Behind a window in a robot's front skirt, 122 mm wide and open from 44 to 164 mm above the floor, two depth cameras need a dark pocket that holds and aims them. Each camera is 90 × 25 × 25 mm, stands upright, has two M3 threads in its back at 45 mm centres and a USB-C plug 36 mm above its middle; both lean back 18° and, from there, turn 25° inward so that their views cross. The pocket is carried by a 28 mm wide steel strip that leans back 18°, passes 51.8 mm behind the skirt's inner face at 80 mm height, and has two M5 threads 43 mm apart, the lower at 73.7 mm height. The skirt comes off forwards, a floor plate lies at 164 mm, dirt must not collect, and 20 are needed a year.

Two compound camera angles in one thin shell would take several folded and welded pieces in sheet. Printed in black PA12 powder, the shape needs no tool, which suits 20 a year.

The back wall is 5 mm thick and leans 18°. Its middle strip bolts to the steel strip, and a wing on each side turns 25° to aim a camera. Each wing has two 3.4 mm screw holes and a 13 mm hole for the plug. An M3 × 8 screw then reaches 3 mm into the camera. All three holes lie 22 mm out along the wing from the middle strip's edge, which keeps the rounded lower end of each camera 1.2 mm behind the skirt's outer face. At 27 mm it would stand 0.8 mm out of the window, past that face, where a bump meets it first.

The side walls and roof are 3 mm thick. The inside is as wide as the window, so the walls lap behind the skirt's edge by 3 mm. The front edge stays 0.8 mm behind the skirt, which can come off without rubbing.

The pocket has no floor, so dirt falls through.

The part in OpenSCAD (millimetres):

```openscad
/*
Camera bezel. The pocket is open below, so that nothing lies in it.

z = 0 is the floor and y = 0 the robot's middle; forward is -y, and the skirt's outer face lies at y = -462.
*/

$fn = 96;
eps = 0.01;

NOSE_Y = 462;
SKIRT_Z = 35;
CHASSIS_Z = 164;
SKIN = 1.5;
COVER_GAP = 0.8;
POCKET_X = 61;
BEZEL_WALL = 3;
BEZEL_BACK = 5;
// the back wall leans, and its wings turn inward
BEZEL_AT = [0, -414, 80];
BEZEL_LEAN = 18;
BEZEL_STRIP = 18;
TOE_IN = 25;
BEZEL_SCREWS = [38, -5];  // up the middle strip
CAMERA_OUT = 22;  // along each wing; keeps the cameras' lower ends behind the skirt's outer face
CAMERA_SCREWS = 45;
CAMERA_PLUG = 36;
CLEAR_3 = 3.4;
CLEAR_5 = 5.5;
SIDES = [-1, 1];  // left and right, or lower and upper

floor = SKIRT_Z + BEZEL_WALL;
roof = CHASSIS_Z - 1;
front = SKIN + COVER_GAP - NOSE_Y;

// the middle strip: z points out of the pocket, y up the strip
module on_bezel() {
    translate(BEZEL_AT) rotate([90 - BEZEL_LEAN, 0, 0]) children();
}

module on_camera(side) {
    on_bezel()
        translate([side * BEZEL_STRIP, 0, 0])
            rotate([0, -side * TOE_IN, 0])
                translate([side * CAMERA_OUT, 0, 0])
                    children();
}

// A round bar along z, reaching depth both ways: it cuts a hole through a thin wall.
module drill(diameter, depth = 10) {
    cylinder(d = diameter, h = 2 * depth, center = true);
}

// The camera pocket, running along its leaning back wall; with wall and back, the outside of the bezel.
module bezel_room(wall = 0, back = 0) {
    half = POCKET_X + wall;
    strip = BEZEL_STRIP + back * tan(TOE_IN / 2);
    wing = (half - strip) * tan(TOE_IN) - back;
    on_bezel()
        rotate([90, 0, 0])
            linear_extrude(height = 300, center = true)
                polygon([
                    [-half, wing], [-strip, -back], [strip, -back],
                    [half, wing], [half, 120], [-half, 120]
                ]);
}

// Everything behind the plane y = near, between two heights.
module slab(near, low, high) {
    translate([-2 * POCKET_X, near, low])
        cube([4 * POCKET_X, 200, high - low]);
}

difference() {
    intersection() {
        bezel_room(BEZEL_WALL, BEZEL_BACK);
        slab(front, floor, roof);
    }
    intersection() {
        bezel_room();
        slab(front - eps, floor - eps, roof - BEZEL_WALL);
    }
    for (up = BEZEL_SCREWS)
        on_bezel() translate([0, up, 0]) drill(CLEAR_5);
    for (side = SIDES) on_camera(side) {
        for (end = SIDES)
            translate([0, end * CAMERA_SCREWS / 2, 0]) drill(CLEAR_3, 6);
        translate([0, CAMERA_PLUG, 0]) drill(13, 6);  // USB-C plugs
    }
}
```
